This piece ties together the guard cage under a drone's clear dome, 200 a year. Measure from the centre of the hub.

Four 7 mm posts, tapped M3, hold it up at x ±42, y ±61. Four hoops of 2 mm sheet come down from above and must snap in without screws. Two stand in planes at x ±36 and two at y ±36. Each foot has a notch for a 2 mm edge, 61 mm from the hoop's middle, and hooks 0.6 mm underneath.

Below lie twelve clamp screws that need a straight 2.5 mm key from above with the cage in place. They are 65 mm out along six arm lines (the first along -y, then every 60 degrees) and 18 mm to each side. At the height of the posts' tops, 48 mm over the hub, the dome curves in, and 2 mm higher its inside is at radius 83.7 mm. Electronics fill the middle to radius 43 mm. It has to pass on a knock to the dome.

The hoops' notches ask for a 2 mm edge, so I rout the ring from 2 mm phenolic laminate. It runs from radius 65 to 82 mm, which centres the band closely on the posts at 74 mm and clears dome and electronics.

Eight slots, 2.2 mm wide, take the hoop feet. They open at the outer edge and end 61 mm from each hoop's middle, where the hooks catch beneath. A round cutter would leave filled corners that hold the hoop off its seat, so each slot's root has a 1.8 mm wide relief across it. Between relief and the nearest post hole about 2.4 mm of laminate remains, the thinnest place.

Twelve notches, 5 mm wide, cut in from the bore over the clamp screws. A 2.5 mm key passes easily. The notches needn't pass the screw heads, since only the key has to reach down with the cage in place.

CAD program (CadQuery, mm):

```python
"""Ring, centred on the hub's axis; z = 0 is its underside, on the posts' tops 48 mm over the hub."""

import cadquery as cq

SHEET = 2
M3_CLEAR = 3.4
ARMS = 6
CLAMP_T = 10
CLAMP_PITCH = 36
HUB_R = 120  # centre to the flat under each arm
HUB_CLAMPS = (65, HUB_R - CLAMP_T / 2)
POST_X = 42
POST_Y = 61
RING_OUT, RING_IN = 82, 65
DRIVER_WAY = 5  # notches in the ring, over the inner clamps' screws
HOOP_OFFSET = 36  # each hoop's plane from the centre
HOOP_SEAT = 61
SLOT_W = SHEET + 0.2
RELIEF_D = 1.8  # in the corners of the ring's slots

ring = (
    cq.Workplane("XY")
    .circle(RING_OUT)
    .circle(RING_IN)
    .rarray(2 * POST_X, 2 * POST_Y, 2, 2)
    .circle(M3_CLEAR / 2)
    .extrude(SHEET)
)

hoop_slots = (
    cq.Workplane("XY")
    .pushPoints([((HOOP_SEAT + RING_OUT) / 2, y) for y in (-HOOP_OFFSET, HOOP_OFFSET)])
    .rect(RING_OUT - HOOP_SEAT, SLOT_W)
    .extrude(SHEET)
)
reliefs = (
    cq.Workplane("XY")
    .pushPoints([(HOOP_SEAT + RELIEF_D / 2, y) for y in (-HOOP_OFFSET, HOOP_OFFSET)])
    .slot2D(SLOT_W + RELIEF_D, RELIEF_D, 90)
    .extrude(SHEET)
)
hoop_slots = hoop_slots.union(reliefs)
for i in range(4):
    ring = ring.cut(hoop_slots.rotate((0, 0, 0), (0, 0, 1), i * 90))

driver_ways = (
    cq.Workplane("XY")
    .pushPoints([(HUB_CLAMPS[0] - DRIVER_WAY / 2, y) for y in (-CLAMP_PITCH / 2, CLAMP_PITCH / 2)])
    .slot2D(2 * DRIVER_WAY, DRIVER_WAY)
    .extrude(SHEET)
)
for i in range(ARMS):
    ring = ring.cut(driver_ways.rotate((0, 0, 0), (0, 0, 1), -90 + i * 360 / ARMS))

result = ring
```
